This is the upright wall of a robot vacuum's charging dock; from the tower's centre on the floor, with -y toward the robot (mm), it stands on a base of 134.5 x 46.5 at z 3 and carries a cap of 136 x 48, with 17 mm corners, at z 89. Two screws at x ±52 pull base and cap together through the inside, where a 114 x 36 circuit board lies at z 61 with a jack for a 5.5 x 2.1 plug facing rearward at z 69.1. A pane 127.2 wide, from z 42 to 85, wraps round the front for infrared beams, two contact strips 10 wide leave forward at x ±34, z 7 to 7.5, and the robot's nose stops at y -25.7, sometimes with a bump; 100,000 a year.

ABS is enough for a light household housing, and it moulds with a good surface. The screws already clamp the shell between base and cap, so it needs no bosses: it is a plain tube with 2 mm walls, open at both ends. It leans in by 0.5 degrees from top to bottom, which gives the mould its draft and meets the smaller base.

The front reaches y -24 at the most, so it stays at least 1.7 mm clear of the robot's nose.

The window's opening is slightly larger than the pane and runs back into the rounded corners to about y -15, so beams can spread to the sides. One slide forms it. Another forms the 10 mm hole at the rear for the plug.

At the foot, two notches 13 mm wide and 6 mm high let the strips pass with more than 1 mm to each side. They are open below and lean 3.5 degrees, so cavity and core can shut there without more slides.

The part in CadQuery (millimetres):

```python
"""Dock shell."""

import cadquery as cq

DRAFT = 0.5
SHUT_OFF = 3.5  # lean of the faces on which cavity and core meet
WALL = 2
STUD_AT = (34, 147)
DOCK_W = 136
DOCK_D = 48
DOCK_R = 17
DOCK_TOP = 91
PANE_HALF, PANE_Z, PANE_R = 63.6, (42, 85), 4
DOCK_FLOOR = 3
JACK_Z = 69.1
JACK_D = 10
TONGUE_W = 10
TONGUE_Z = 7


def rect(width, depth, radius):
    return cq.Sketch().rect(width, depth).vertices().fillet(radius)


def tower(inset=0):
    """The dock's outline, extruded down from the top; its sides lean in by the draft as it goes."""
    return (
        cq.Workplane("YX", origin=(0, 0, DOCK_TOP - WALL))
        .placeSketch(rect(DOCK_D - 2 * inset, DOCK_W - 2 * inset, DOCK_R - inset))
        .extrude(DOCK_TOP - WALL - DOCK_FLOOR, taper=DRAFT)
    )


def pane(grow=0):
    """The pane's opening, extruded from the front to the rear."""
    height = PANE_Z[1] - PANE_Z[0] + 2 * grow
    return (
        cq.Workplane("ZX", origin=(0, -DOCK_D, sum(PANE_Z) / 2))
        .placeSketch(rect(height, 2 * (PANE_HALF + grow), PANE_R + grow))
        .extrude(DOCK_D - DOCK_D / 8, taper=DRAFT)
    )


def contact_ways():
    front, rear = -DOCK_D, 2 * WALL - DOCK_D / 2
    return (
        cq.Workplane("XY", origin=(0, (front + rear) / 2, DOCK_FLOOR))
        .pushPoints([(-STUD_AT[0], 0), (STUD_AT[0], 0)])
        .rect(TONGUE_W + 3, rear - front)
        .extrude(TONGUE_Z + 2 - DOCK_FLOOR, taper=SHUT_OFF)
    )


# for the adapter's 5.5 x 2.1 plug
jack = cq.Workplane("XZ", origin=(0, 0, JACK_Z)).circle(JACK_D / 2).extrude(-DOCK_D)

shell = tower().cut(tower(WALL)).cut(pane(0.3)).cut(jack).cut(contact_ways())

result = shell
```
